On a walking exoskeleton, the calf lies in a plastic shell, and a load cell at the leg's outer side measures how hard the machine pushes. This part links the two. It is measured from the calf's axis, with angles from the outer side toward the back.

- Shell: outside radius 63 mm, 2 mm thick, 150 high; it reaches from about -85 to 175 degrees. It must spread open at the front when the leg goes in.
- Load cell: its face lies 66.8 mm from the axis, and is 38 wide and 64 high. It has four M4 threads, 8 mm either side of the middle and 25.5 above and below it. Screws come from inside the shell, through openings there.
- Load: 770 N fore and aft, which is the knee's peak of 70 N m at 91 mm. The shell must not peel off.
- Every gram on the shank counts.
- Yearly need: 200.

A band round the outer and back quarter carries the push and leaves the shell's front free to open. It runs from -27 to 90 degrees, and is 64 high like the load cell.

It is cut from 5 mm 7075 and rolled to the shell's 63 mm radius; the outer fibres stretch 2.5 / 65.5 = 3.8%, which this alloy bears. A flat milled 1.2 deep then seats the load cell, with spot faces inside for the screw heads.

With the whole push on the rear rivets, the lever to the cell's screws is 55 mm: 42 N m, or about 255 MPa in the thinned section. 6061 would be at its yield there; 7075 has nearly twice that.

Further back the moment falls, so a window 24 high lightens the band from 38 to 72 degrees, at about 160 MPa. Three 5 mm rivets at each end, at -19 and 81 degrees, hold the shell.

The model, in CadQuery:

```python
"""Calf cuff hoop."""

import math
import cadquery as cq

CLEAR = {2.5: 2.9, 2.9: 3.2, 3: 3.4, 4: 4.5, 5: 5.5, 6: 6.6, 8: 8.4}
CELL = (38, 64, 7)
CELL_ENDS = (16, 51)
COVER_T = 1
CALF_CUFF = dict(r=64, h=170, drop=-5, span=(-94, 184), corner=42, straps=46)
HOOP_SPAN, HOOP_CORNER, HOOP_T, HOOP_FLAT, HOOP_SEAT = (-27, 90), 6, 5, 1.2, 3.8  # it ends behind the limb, so that the shell can open
HOOP_WINDOW = ((38, 72), 24, 10)  # where the moment has fallen off: span, height and corner
HOOP_RIVET, HOOP_RIVET_ANGLES, HOOP_RIVET_ZS = (5, 9, 1.5, 7.5), (-19, 81), (-21, 0, 21)  # shank, head, head's height and rolled end; a row at each end holds the shell
RIVET_PLAY = 0.2


def along_x(level):
    """A workplane across X at this level: sketch (y, z)."""
    return cq.Workplane("YZ", origin=(level, 0, 0))


def rolled_strip(span, height, corner, r, t):
    """A strip rolled to the outside radius r about Z, with round corners."""
    skin = (
        cq.Workplane("XY")
        .cylinder(height, r, angle=span[1] - span[0])
        .rotate((0, 0, 0), (0, 0, 1), span[0])
        .faces("%CYLINDER")
        .val()
    )
    lead = corner / 2 / r
    reach = r * math.sin(lead)
    for end, way in zip(span, (-1, 1)):
        rounded = (
            along_x(r / 2)
            .center(way * (reach + 0.2 - 2 * corner), 0)
            .rect(4 * corner, height + 0.4)
            .extrude(r)
            .edges("|X")
            .fillet(corner)
        )
        offcut = (
            along_x(r / 2)
            .center(way * corner / 2, 0)
            .rect(2 * corner, 1.5 * height)
            .extrude(r)
            .cut(rounded)
            .rotate((0, 0, 0), (0, 0, 1), end - way * math.degrees(lead))
        )
        skin = skin.cut(offcut.val()).Faces()[0]
    inward = t if skin.normalAt().dot(skin.Center()) < 0 else -t
    return cq.Workplane(obj=skin.thicken(inward))


hoop_radius = CALF_CUFF["r"] - COVER_T + HOOP_T
flat = hoop_radius - HOOP_FLAT

hoop = rolled_strip(HOOP_SPAN, CELL[1], HOOP_CORNER, hoop_radius, HOOP_T)
hoop = hoop.cut(rolled_strip(*HOOP_WINDOW, hoop_radius + 1, HOOP_T + 2))

hoop = hoop.cut(along_x(flat).rect(CELL[0], 2 * CELL[1]).extrude(HOOP_T))
hoop = hoop.cut(along_x(0).rarray(*CELL_ENDS, 2, 2).circle(CLEAR[4] / 2).extrude(hoop_radius))
hoop = hoop.cut(along_x(0).rarray(*CELL_ENDS, 2, 2).circle(8 / 2).extrude(flat - HOOP_SEAT))

rivet_row = (
    along_x(hoop_radius / 2)
    .pushPoints([(0, z) for z in HOOP_RIVET_ZS])
    .circle((HOOP_RIVET[0] + RIVET_PLAY) / 2)
    .extrude(hoop_radius / 2 + 1)
)
for angle in HOOP_RIVET_ANGLES:
    hoop = hoop.cut(rivet_row.rotate((0, 0, 0), (0, 0, 1), angle))

result = hoop
```
